Two pointers on the near-black base of a welding robot show its centre plane, so that a fitter can turn the robot close to zero by eye before pushing in a gauge pin. Each sits on a milled flat with two M4 threads, 14 mm apart along the pointing line. From the midpoint between them, the flat reaches at least 21 mm ahead, 13.5 mm behind and 9 mm to either side. At one of the two places the 5 mm gauge pin comes down 17 mm ahead and 8 mm to the side, and must pass freely. There is no load, but there is welding fume and spatter, and the pointer has to stay bright for years. That makes 1,200 a year.

The mark has to stand out on dark paint and not rust, so it is bare stainless steel, 2 mm thick, laser cut and tumbled. A flat outline does the whole job.

The body is 26 × 16 mm. It runs 6 mm past each hole's centre, which leaves 3.75 mm of metal beside the 4.5 mm clearance holes, and it stays 1 mm inside the flat's sides.

The body stops 13 mm ahead of the midpoint. The gauge pin's near edge is at 14.5 mm, so it passes with 1.5 mm to spare. Only the pointer goes further: it is 3 mm wide at its root and runs to a tip at 19 mm, well to the side of the pin. The tip lies on the line of the two screws, so they set its direction. The body's corners are rounded by 2 mm.

The part in FreeCAD (millimetres):

```python
"""Zero mark."""

import FreeCAD as App
import Part
from FreeCAD import Vector

CLEARANCE = {3: 3.4, 4: 4.5, 5: 5.5, 6: 6.6, 8: 9, 16: 18}

MARK_T = 2
MARK_PITCH = 14
MARK_HOLES = [Vector(way * MARK_PITCH / 2, 0, 0) for way in (1, -1)]

points = [(-13, -8), (13, -8), (13, -1.5), (19, 0), (13, 1.5), (13, 8), (-13, 8)]
outline = Part.makePolygon([Vector(x, y, 0) for x, y in points + points[:1]])
part = Part.Face(outline).extrude(Vector(0, 0, MARK_T))

# the four upright edges at the outer corners
corners = [
    e for e in part.Edges
    if abs(e.CenterOfMass.z - MARK_T / 2) < 1e-4 and abs(abs(e.CenterOfMass.y) - 8) < 1e-4
]
part = part.makeFillet(2, corners)

screws = [Part.makeCylinder(CLEARANCE[4] / 2, MARK_T, hole) for hole in MARK_HOLES]
part = part.cut(screws)

result = part
Part.show(result)
```
